Two cross members support the equipment deck in the nose of a survey drone, 6,000 pieces a year. Please design that member.

Measure from the deck's underside and the centre plane. The deck is 3 mm thick and 70 mm wide here, and has slots of 5.25 x 3.25 mm centred 32.5 mm out on each side, so that they are open at its edges. Two upright side frames, 2 mm thick, have their inner faces 35 mm out. Each has a slot 14.25 high and 3.25 wide, centred 26 mm above the datum. All joints are glued.

A battery 50 mm wide rests on the deck, and a camera 58 mm wide is lifted past, so at least 59 mm must stay free between the sides above the deck. Below, the body's floor curves up from about 20 mm under the datum at 20 mm out to about 13 mm under it at the side frames.

In a hard landing the battery presses down with 45 N. Assume that one member takes it all.

The slots suit 3 mm sheet, so the member is laser-cut from 3 mm plywood and locates itself in the deck and both side frames.

The free passage makes it a U. The web lies under the deck, and two arms 5 mm wide rise through the deck's slots, leaving 60 mm between them. That is 1 mm on each side of the camera. A tab on each arm, 14 mm high and 2 mm long, fills the side frame's slot and ends flush outside. The arms run on 5 mm above the tabs.

The web is 11 mm deep over its middle 40 mm and tapers to 8 mm at the sides, where the floor rises. With 45 N spread over the battery's 50 mm and supports 70 mm apart, the middle sees 506 N mm. Over 60 mm³ that is 8 MPa, well within plywood.

The part in FreeCAD (millimetres):

```python
"""Former. A U that carries the deck, and lets the battery and the camera by. y points up; the deck's underside lies at y = DECK_Z, the centre plane at x = 0."""

import FreeCAD as App
import Part
from FreeCAD import Vector

PLY = 3
SIDE_FRAME_T = 2
FRAME_X = 35
DECK_Z = 50
TAB = 14
FORMER_TABS = (76,)


def tabbed(points, tabs, thick=PLY):
    """An outline with tabs (x, y, wide, high)."""
    wire = Part.makePolygon([Vector(x, y, 0) for x, y in [*points, points[0]]])
    body = Part.Face(wire).extrude(Vector(0, 0, thick))
    boxes = [Part.makeBox(wide, high, thick, Vector(x - wide / 2, y - high / 2, 0)) for x, y, wide, high in tabs]
    return body.multiFuse(boxes).removeSplitter()


def side_tabs(places):
    return [(side * FRAME_X, at, 2 * SIDE_FRAME_T, TAB) for at in places for side in (-1, 1)]


arm = FRAME_X - 5
shape = [(-FRAME_X, 42), (-20, 39), (20, 39), (FRAME_X, 42), (FRAME_X, 88), (arm, 88), (arm, DECK_Z), (-arm, DECK_Z), (-arm, 88), (-FRAME_X, 88)]

result = tabbed(shape, side_tabs(FORMER_TABS))
Part.show(result)
```
